A toy windmill's sails turn on an axle that is a cross of two strips, each 2 mm thick. A cross is a poor bearing, so please give it a round seat.

At the seat the strips are 11.5 mm wide (level) and 9 mm wide (upright). The seat must sit between a spacer behind and a shoulder in front, which are 2 mm apart. The shoulder's four arms reach 8.5 mm from the centre. The sails are a 2 mm plate whose bore will be cut to suit your piece, with 0.4 mm of play. They can slide 0.5 mm forward, partly onto the shoulder. Discs 24 mm across guide them on both sides.

The sails weigh 0.1 N, and a knock adds 0.9 N. The piece must not turn on the axle, and it goes on from the tail by hand, without glue. Yearly need: 20,000.

The seat is a plain disc of 2 mm foam board, which fills the space between spacer and shoulder. Rim and hole are cut in one stroke, so they stay concentric.

Its diameter is 17 mm, the same as the shoulder's arms, so the sails find no step when they slide forward. With a 17.4 mm bore, the 24 mm guide discs still overlap the sails by 3.3 mm all round. A larger seat would reduce that overlap.

The hole is a cross, 11.1 mm by 8.6 mm with arms 2 mm wide. It is 0.4 mm shorter than the strips both ways, so the foam grips their four edges, and the cross shape keeps the disc from turning. About 3 mm of board remains between the longer arms and the rim.

The sails run on a cut edge only 2 mm wide. That is enough for a finger's turn, but it will wear first here.

CAD program (CadQuery, mm):

```python
"""Journal disc."""

import cadquery as cq

T = 2
END_GRIP = 0.4
UPRIGHT_W, FLAT_W = 9, 11.5  # unequal, so that the axle goes in only the right way round
JOURNAL_D = 17


def cross_hole(flat=FLAT_W - END_GRIP, upright=UPRIGHT_W - END_GRIP, thick=T):
    """A hole for the crossed axle; unless sized otherwise, it grips the four edges of the seat."""
    return (
        cq.Workplane("XY")
        .rect(flat, thick)
        .extrude(T)
        .union(cq.Workplane("XY").rect(thick, upright).extrude(T))
    )


def hub_disc(diameter, *hole):
    return cq.Workplane("XY").circle(diameter / 2).extrude(T).cut(cross_hole(*hole))


result = hub_disc(JOURNAL_D)
```
